- A lever in a pallet truck's lift pulls a rod through this pin.
- Lever: 45 mm thick, bored 20 mm. The pin must stay fixed in it.
- Rod: two cheeks, each 20 mm thick, with inner faces 51 mm apart, centred on the lever. They turn on the pin in dry bushes of 20 mm bore.
- Ribs stand 48 mm to each side of the lever's middle.
- Load: 35 kN, level, at its worst with the forks lowered. The lever then turns through 47° as they rise.
- No regular greasing; indoor dust.
- Needed: 600 a year.

Bending decides this pin. Each cheek pulls with 17.5 kN, 35.5 mm from the middle, and the lever answers about 11 mm from it. That makes 17.5 kN × 24.25 mm = 424 N·m, or about 540 MPa in a 20 mm pin. Mild steel would yield, so it is 42CrMo4, quenched and tempered to about 750 MPa.

It is turned from bar and ground to 19.96 mm, which gives the dry bushes running clearance and a smooth surface. At 91 mm long it ends flush with the cheeks and 2.5 mm short of each rib. The ends have 1 mm chamfers.

A 5 mm cross-hole in the middle takes a spring pin through the lever. It stands upright with the forks lowered, square to the pull, so it opens where the bending stress is close to zero.

The model, in FreeCAD:

```python
"""Rod pin."""

import FreeCAD as App
import Part
from FreeCAD import Vector

PLAY = 0.04  # comes off every pin and shaft that runs
ROLL_PIN_D = 5
PIN_S = 20
LEVER_T = 45
SIDE_GAP = 3
ROD_W = LEVER_T + 2 * SIDE_GAP
ROD_T = 20

AHEAD = Vector(1, 0, 0)


def pivot_pin(diameter, length, *cross, edge=1):
    """A hardened pin about the origin, chamfered at both ends and cross-drilled for roll pins at the given z."""
    pin = Part.makeCylinder((diameter - PLAY) / 2, length, Vector(0, 0, -length / 2))
    pin = pin.makeChamfer(edge, [e for e in pin.Edges if isinstance(e.Curve, Part.Circle)])
    for z in cross:
        pin = pin.cut(Part.makeCylinder(ROLL_PIN_D / 2, 2 * diameter, Vector(-diameter, 0, z), AHEAD))
    return pin


result = pivot_pin(PIN_S, ROD_W + 2 * ROD_T, 0)
Part.show(result)
```
